A robot's shoulder reducer goes in through a bore in an iron cheek. We need the piece that then closes the bore, holds the reducer and carries its motor. Datum is the cheek's outer face. Cheek: bore 336 mm, machined ring 410 mm outside, fourteen M12 threads on a 372 mm circle, two 10 mm pins, one round and one diamond, on the same circle. Reducer: its 250 mm carrier ends 7 mm inside the datum, with sixteen M12 threads on a 224 mm circle, a 10 mm pin hole 90 mm from the axis, and a grease way 98 mm from the axis, with its own O-ring let into the carrier's face. Motor: 174 mm square, 31 kg, pilot 114.3 mm, four M12 on a 200 mm circle; its face must lie 34 mm outside the carrier's face to suit the input gear. Peak torque is 12.25 kN m. Grease must stay in, and the joint must come apart for service. One per robot, 1,000 a year.

Torque passes from the carrier to the cheek through this one disc, so it is ductile iron, sand cast with a cored hole and turned on both sides.

The rim is 20 mm thick and the 262 mm hub rises to 27 mm, which puts the motor's face at the required 34 mm. A 250 mm recess centres the carrier. The 335.75 mm spigot is loose in the cheek on purpose, because the two pins locate the disc there. A third pin, a diamond one, clocks the carrier.

At the peak each carrier bolt takes 12.25 / 0.112 / 16 = 6.8 kN and each cheek bolt 4.7 kN. A tight high-grade M12 holds about 10 kN by friction. The carrier bolts' heads are sunk 13 mm, since the motor's flange reaches over some of them, and 21 mm of iron stays underneath.

An O-ring recess faces the carrier and a wide chamfer at the motor's pilot takes another ring. A tapped port feeds the grease way, whose own O-ring seals against the disc's flat face. Two M8 threads jack the disc off its pins.

The part in CadQuery (millimetres):

```python
"""J3 flange."""

import math
import cadquery as cq


def polar(r, angle):
    return r * math.cos(math.radians(angle)), r * math.sin(math.radians(angle))


def ring(r, count, start=0):
    return [polar(r, start + 360 * k / count) for k in range(count)]


SNUG = 0.02  # a dowel's press hole is this much under its size, and its slip hole this much over
WIDE_SLIP = 0.25
LEAD = 0.8
PITCH = {8: 1.25, 12: 1.75}
CLEAR = {12: 13.5}
DOWEL_D, DOWEL_SUNK = 10, 12
CORD_LEAD = 3.4
CORD_RECESS = 2
BIG_RING = 121
RING_RIM = 4.5
MOTOR_PILOT, MOTOR_SCREW, MOTOR_SCREW_R = 114.3, 12, 100
CARRIER_D = 250
GREASE_WAY = (-98, 0)
CARRIER_DOWEL = (0, 90)
J3_CARRIER_BOLTS = ring(112, 16, 11.25)
CHEEK_OUT, CARRIER_AT, MOTOR_AT = 235, 228, 262
J3_RING = dict(od=410, bore=336, hub=262, bolts=ring(186, 14, 90), dowels=ring(186, 2), jacks=ring(186, 2, -6), spare=ring(186, 2, 6) + ring(186, 2, 83))
FLANGE_RIM, FLANGE_SPIGOT = 20, 11


def tapped(d, thread):
    """A blind tapped hole, drilled three pitches deeper."""
    r = d / 2
    core = round(d - PITCH[d] + 0.01, 1) / 2
    depth = thread + 3 * PITCH[d]
    return (
        cq.Workplane("XZ")
        .polyline([(0, 0), (r, 0), (r, -thread), (core, -thread), (core, -depth), (0, -depth - 0.6 * core)])
        .close()
        .revolve(360, (0, 0), (0, 1))
        .val()
    )


# The plate that ties a reducer's carrier to the cheek and carries the motor. It lies on the cheek at z = 0.
top, seat = MOTOR_AT - CHEEK_OUT, CARRIER_AT - CHEEK_OUT
recess = seat + CORD_RECESS
spigot_r = (J3_RING["bore"] - WIDE_SLIP) / 2
rim_r = (J3_RING["od"] - 2) / 2
hub_r = J3_RING["hub"] / 2
carrier_r = CARRIER_D / 2
cord_r = (BIG_RING + RING_RIM) / 2
pilot_r = MOTOR_PILOT / 2
cord_edge = 0.3 * CORD_RECESS

section = [
    (spigot_r - LEAD, -FLANGE_SPIGOT),
    (spigot_r, -FLANGE_SPIGOT + LEAD),
    (spigot_r, 0),
    (rim_r - LEAD, 0),
    (rim_r, LEAD),
    (rim_r, FLANGE_RIM - LEAD),
    (rim_r - LEAD, FLANGE_RIM),
    (hub_r, FLANGE_RIM),
    (hub_r, top - LEAD),
    (hub_r - LEAD, top),
    (pilot_r + CORD_LEAD, top),
    (pilot_r, top - CORD_LEAD),
    (pilot_r, recess + LEAD),
    (pilot_r + LEAD, recess),
    (cord_r, recess),
    (cord_r, seat + cord_edge),
    (cord_r + cord_edge, seat),
    (carrier_r, seat),
    (carrier_r, -FLANGE_SPIGOT + LEAD),
    (carrier_r + LEAD, -FLANGE_SPIGOT),
]
flange = cq.Workplane("XZ").polyline(section).close().revolve(360, (0, 0), (0, 1))

# for carrier and motor, and the grease inlet
motor_hole = tapped(MOTOR_SCREW, 2 * MOTOR_SCREW - 1)
hub_face = cq.Workplane("XY", origin=(0, 0, top))
flange = flange.copyWorkplane(hub_face).pushPoints(J3_CARRIER_BOLTS).cboreHole(CLEAR[12], 20, 13)
flange = flange.copyWorkplane(hub_face).pushPoints(ring(MOTOR_SCREW_R, 4, 45)).cutEach(lambda loc: motor_hole.moved(loc), True)
flange = flange.copyWorkplane(hub_face).pushPoints([GREASE_WAY]).cboreHole(9, 10, 12)

# the dowel to the carrier, whose face looks down
dowel_r = (DOWEL_D - SNUG) / 2
dowel_depth = DOWEL_SUNK + 2
dowel_hole = (
    cq.Workplane("XZ", origin=(CARRIER_DOWEL[0], -CARRIER_DOWEL[1], seat))
    .polyline([(0, 0), (dowel_r, 0), (dowel_r, dowel_depth), (0, dowel_depth + 0.6 * dowel_r)])
    .close()
    .revolve(360, (0, 0), (0, 1))
)
flange = flange.cut(dowel_hole)

# for the cheek and its dowels, two threads to jack it off its dowels, and threads for the user's cable clamps
clamp_hole = tapped(8, 10)
rim = cq.Workplane("XY", origin=(0, 0, FLANGE_RIM))
flange = flange.copyWorkplane(rim).pushPoints(J3_RING["bolts"]).hole(CLEAR[12])
flange = flange.copyWorkplane(rim).pushPoints(J3_RING["dowels"]).hole(DOWEL_D + SNUG)
flange = flange.copyWorkplane(rim).pushPoints(J3_RING["jacks"]).hole(8)
flange = flange.copyWorkplane(rim).pushPoints(J3_RING["spare"]).cutEach(lambda loc: clamp_hole.moved(loc), True)

result = flange
```
